Bottom deck of a quadcopter's centre frame; a second deck lies 30 mm above it. 60 a year. Millimetres from the frame's centre, x toward the tail.

- Four arm-root blocks on lines at 45 degrees to x. Each has M3 screws at radii 49 and 82.5, 12.5 to either side of its line, and 3 mm dowels on the line at radii 49.5 and 82.5. The dowels set the arm's direction. Each arm brings up to 10.4 N m of upward bending.
- M3 spacers at (-80, ±25), (112, ±42), (98, ±30), (142, ±17.5) and (-24, ±20).
- Four speed controllers centred at radius 63 on the x and y axes, each with M2.5 screws 36 apart, square to the radius.
- M3 threads, reached only from below: shells at (-76, ±36), (-33, ±66), (86, ±59); tray for a 1.28 kg battery at (8, ±45), (99, ±45).
- Leads must pass through. Low mass matters.

The two decks work as a pair. 10.4 N m over about 32 mm between their middles is 325 N in the plane of each. Four M3 screws in 3.4 mm holes hold it by friction. If they slip, the inner dowel, which has far less play, takes it all on this deck. On 2 mm sheet that is 325 / (3 × 2) = 54 MPa of bearing pressure, against a yield strength of about 240 MPa, so 2 mm of 6061-T6 is ample.

The outline, 232 by 146 mm, is laser cut and follows the outermost holes. The dowel holes are milled afterwards, because they aim the arms. At each root the inner dowel gets a 3.02 mm round hole that places the block. The outer one gets a slot 3.04 wide and 4.04 long that points at the first, so it sets direction only and the dowels' spacing needn't be exact.

Ten 4.2 mm holes take clinch nuts, which give the shells and tray full threads that 2 mm sheet can't hold. Rounded windows in the middle, near the tail and inside each root save mass and pass leads.

The model, in FreeCAD:

```python
"""Lower plate."""

import math

import FreeCAD as App
import Part
from FreeCAD import Vector

AZIMUTHS = (135, 225, 315, 45)  # rotors 1 to 4: front right, front left, rear left, rear right
PLATE_T = 2
CLEAR = {2.5: 2.9, 3: 3.4}  # clearance holes
CLINCH_HOLE = 4.2
DOWEL_PLAY = 0.02
SLOT_PLAY, SLOT_TRAVEL = 0.04, 1  # the second dowel of a pair stands in a slot that points at the first: its room across and along
KEY_D = 3
ROOT_R = 66
ROOT_BOLT = 12.5
ROOT_RINGS = ((-23, -11), (12, 21))
ROOT_DOWELS = (-16.5, 16.5)
WAIST = ((-76, 48.5), (-51.5, 73), (51.5, 73), (92, 66))  # half outline of both plates
LOWER_ENDS = (((-85, 29),), ((118, 48), (147, 23)))
LOWER_WINDOWS = ((0, 0, 34, 76), (-39, 0, 16, 32), (114, 22, 28, 16))  # x, y, length, width, each on both sides
ROOT_WINDOW = (18, 28)  # in both plates, between a root block's two rings
PILLARS = ((-80, 25), (112, 42))
SHELL_SCREWS = ((-76, 36), (-33, 66), (86, 59))  # from below, the first pair holds the chin cover
ESC_R = 63
ESC_SCREWS = 36
POWER_X = 113
POWER_HOLES = ((-15, 30), (29, 17.5))  # from the board's middle; the rear pair also holds the battery socket
RANGER_SCREWS = 40
RANGER_DOWN_X = -24
TRAY_TABS = (8, 99)
TRAY_SCREW_Y = 45


def both_sides(points):
    return [(x, side * y) for x, y in points for side in (1, -1)]


def turned_by(angle, x, y):
    a = math.radians(angle)
    return x * math.cos(a) - y * math.sin(a), x * math.sin(a) + y * math.cos(a)


def placed(shape, x, y, angle=0):
    return shape.rotated(Vector(0, 0, 0), Vector(0, 0, 1), angle).translated(Vector(x, y, 0))


def round_corners(solid, radius):
    return solid.makeFillet(radius, [e for e in solid.Edges if e.BoundBox.ZLength > PLATE_T / 2])


def discs(points, d):
    return [Part.makeCylinder(d / 2, PLATE_T, Vector(x, y, 0)) for x, y in points]


def window(length, width):
    return round_corners(Part.makeBox(length, width, PLATE_T, Vector(-length / 2, -width / 2, 0)), 5)


def dowel_slots(pairs, d):
    """For the second dowel of each pair: it clocks the piece about the first, whatever their distance."""
    r, h = (d + SLOT_PLAY) / 2, SLOT_TRAVEL / 2
    outline = [
        Part.LineSegment(Vector(-h, -r, 0), Vector(h, -r, 0)),
        Part.Arc(Vector(h, -r, 0), Vector(h + r, 0, 0), Vector(h, r, 0)),
        Part.LineSegment(Vector(h, r, 0), Vector(-h, r, 0)),
        Part.Arc(Vector(-h, r, 0), Vector(-h - r, 0, 0), Vector(-h, -r, 0)),
    ]
    slot = Part.Face(Part.Wire([c.toShape() for c in outline])).extrude(Vector(0, 0, PLATE_T))
    return [placed(slot, x1, y1, math.degrees(math.atan2(y1 - y0, x1 - x0))) for (x0, y0), (x1, y1) in pairs]


RING_XS = [sum(ring) / 2 for ring in ROOT_RINGS]
SPINE_HOLES, PINCH_HOLES = ([(x, side * ROOT_BOLT) for x in RING_XS] for side in (-1, 1))
ROOT_PINS = [(x, 0) for x in ROOT_DOWELS]
SPINE_BOLTS, PINCH_BOLTS, PLATE_DOWELS = ([turned_by(a, ROOT_R + x, y) for a in AZIMUTHS for x, y in points] for points in (SPINE_HOLES, PINCH_HOLES, ROOT_PINS))
CLAMP_BOLTS = SPINE_BOLTS + PINCH_BOLTS
PLATE_PAIRS = list(zip(PLATE_DOWELS[::2], PLATE_DOWELS[1::2]))  # the inner dowel in a hole, the outer in a slot
ESC_ANGLES = [a + 45 for a in AZIMUTHS]
ESC_HOLES = [turned_by(a, ESC_R, side * ESC_SCREWS / 2) for a in ESC_ANGLES for side in (1, -1)]
POWER_POSTS = [(POWER_X + x, y) for x, y in both_sides(POWER_HOLES)]
TRAY_SCREWS = both_sides([(x, TRAY_SCREW_Y) for x in TRAY_TABS])
DOWN_POSTS = both_sides([(RANGER_DOWN_X, RANGER_SCREWS / 2)])


def centre_plate(ends, windows, holes):
    half = [*ends[0], *WAIST, *ends[1]]
    points = [Vector(x, -y, 0) for x, y in half] + [Vector(x, y, 0) for x, y in half[::-1]]
    outline = Part.makePolygon(points + points[:1])
    blank = round_corners(Part.Face(outline).extrude(Vector(0, 0, PLATE_T)), 6)
    cutters = []
    for x, y, length, width in windows:
        cutters += [placed(window(length, width), *p) for p in {(x, y), (x, -y)}]
    for a in AZIMUTHS:
        cutters.append(placed(window(*ROOT_WINDOW), *turned_by(a, ROOT_R, 0), a))
    for d, points in holes:
        cutters += discs(points, d)
    return blank.cut(cutters)


plate = centre_plate(LOWER_ENDS, LOWER_WINDOWS, [(CLEAR[3], CLAMP_BOLTS + both_sides(PILLARS) + POWER_POSTS + DOWN_POSTS), (CLEAR[2.5], ESC_HOLES),
                                                 (CLINCH_HOLE, both_sides(SHELL_SCREWS) + TRAY_SCREWS), (KEY_D + DOWEL_PLAY, PLATE_DOWELS[::2])])

result = plate.cut(dowel_slots(PLATE_PAIRS, KEY_D))
Part.show(result)
```
